A drone's propeller sits on top of an upright spindle and its drive gear at the bottom. Heights below are from the underside of the lower bearing.

- Two ball bearings, 3 mm bore and 2 mm wide, start at 0 and 25 mm. The spindle must slide through both by hand.
- The gear's hub reaches from −8.5 to −0.1 mm. Its bore is 2.95 mm, with a flat 1.1 mm from the axis that ends at −2 mm.
- A collar from −12.5 to −8.5 mm clamps with an M2 set screw on the same side as that flat.
- The propeller's bore is 3.1 mm, with a flat 1.15 mm from the axis that starts at 33 mm. An M1.6 screw crosses it at 30.8 mm, square to that flat, and needs a thread here.
- Full thrust: 20 mN·m, 1.35 N upward, 4,700 rpm.
- Damp grass; no coating that could spoil the bearing fit.
- 240,000 pieces a year.

Everything threads on from the ends, so the spindle is one plain diameter, 51 mm long. Ground to 2.99 mm, it slides through the bearings yet still presses into the gear's 2.95 mm bore. Stainless 303 cuts freely and needs no plating. Bar is sawn, faced and chamfered, through-feed ground, then milled, drilled, tapped and deburred: with 0.01 mm of play, a raised edge at a flat or at the cross hole would catch in the bearings.

The lower flat is 0.4 mm deep and 11 mm long. It turns the gear, its shoulder sets the gear's height, and the set screw bears on it, so the burr that the screw's point raises stays below the round and cannot jam the bearings. The upper flat, 5 mm long, clocks the propeller. Its shoulder stops the hub where the cross holes line up.

The torque is small: 20 mN·m gives about 4 MPa in the plain section. The tapped M1.6 hole takes over half the width. It is the weak point in a crash, and the price of a propeller that comes off with one screw.

The part in CadQuery (millimetres):

```python
"""Rotor shaft. Plain ground rod: a flat below for gear and set screw, a flat and an M1.6 cross hole above for the propeller. The underside of the lower bearing is at z = 33."""

import cadquery as cq

SHAFT_D, SHAFT_Z, SHAFT_TOP, SHAFT_FLAT, CHAMFER = 3, 20, 71, 0.4, 0.3
SHAFT_PLAY = 0.01  # the shaft slides through both bearings, and floats in them
GEAR_SHOULDER, PROP_SHOULDER = 31, 66  # the flats end here, and gear and propeller stop on the shoulders
PROP_SCREW_Z = 63.8
PROP_SCREW_D = 1.6


def level(z):
    return cq.Workplane("XY", origin=(0, 0, z))


def shaft_flat(z0, z1):
    """What a flat takes from the shaft, on its -y side."""
    return (
        level(z0)
        .box(2 * SHAFT_D, SHAFT_D, z1 - z0, centered=(True, False, False))
        .translate((0, SHAFT_FLAT - 1.5 * SHAFT_D, 0))
    )


prop_screw_hole = (
    cq.Workplane("XZ")
    .center(0, PROP_SCREW_Z)
    .circle(PROP_SCREW_D / 2)
    .extrude(SHAFT_D, both=True)
)

shaft = (
    level(SHAFT_Z)
    .circle((SHAFT_D - SHAFT_PLAY) / 2)
    .extrude(SHAFT_TOP - SHAFT_Z)
    .edges("%CIRCLE")
    .chamfer(CHAMFER)
    .cut(shaft_flat(SHAFT_Z, GEAR_SHOULDER))
    .cut(shaft_flat(PROP_SHOULDER, SHAFT_TOP))
    .cut(prop_screw_hole)
)

result = shaft
```
